- Decorative band, metallic to the eye, round the waist of an egg-shaped toy; it also lines up the two shells and hides their joint.
- Datum: egg's axis, heights from the table.
- Lower shell ends at 39.6 mm, upper shell at 42 mm. Both have an outside radius of 47.5 mm, rounded 0.5 mm at the edge, and an inside radius of 45.2 mm.
- Each shell has one index rib, 1.4 mm wide, at x −44 mm, reaching in to radius 44 mm and stopping 0.5 mm short of the shell's edge.
- An internal deck of 43.6 mm radius starts at 45 mm height.
- It is held between the shells and does not turn. Children handle it, indoors.
- 100,000 a year.

One ring can do both jobs: a visible band and a lip into each shell. The band fills the 2.4 mm between the shells. At 47 mm radius it lies 0.5 mm under their skin, so a table top meets the shells before the paint.

The lips reach 2 mm into each shell and are about 1 mm thick at their tips. At 45.1 mm radius they leave 0.1 mm of play, enough to centre the shells without forcing them. They taper toward their ends, which helps them enter and leave the mould. The upper lip ends at 44 mm, 1 mm under the deck.

A notch 1.7 mm wide in each lip takes the 1.4 mm index ribs, so both shells are clocked to the same ring.

It is injection moulded in ABS and sprayed silver. The mould parts at the band's lower edge, which keeps the parting line off the visible face.

CAD program (FreeCAD, mm):

```python
"""Waist ring."""

import FreeCAD as App
import Part
from FreeCAD import Vector

R = 47.5
WALL = 2.3
BAND_Z0, BAND_Z1, BAND_R = 39.6, 42, 47
LIP_R, LIP_H, LIP_PLAY, INDEX_W = 44, 2, 0.1, 1.4  # the waist ring's lips and their index ribs

lip = R - WALL - LIP_PLAY
points = [(LIP_R - 0.2, BAND_Z0), (LIP_R - 0.1, BAND_Z0 - LIP_H), (lip - 0.25, BAND_Z0 - LIP_H), (lip, BAND_Z0), (BAND_R, BAND_Z0), (BAND_R - 0.05, BAND_Z1),
          (lip, BAND_Z1), (lip - 0.2, BAND_Z1 + LIP_H), (LIP_R - 0.1, BAND_Z1 + LIP_H)]
profile = Part.Face(Part.makePolygon([Vector(x, 0, z) for x, z in points + points[:1]]))
ring = profile.revolve(Vector(0, 0, 0), Vector(0, 0, 1), 360)

# notches for the shells' index ribs
width = INDEX_W + 0.3
notches = [Part.makeBox(4, width, 2 * LIP_H, Vector(-LIP_R - 2, -width / 2, z))
           for z in (BAND_Z1, BAND_Z0 - 2 * LIP_H)]
ring = ring.cut(notches).removeSplitter()

result = ring
Part.show(result)
```
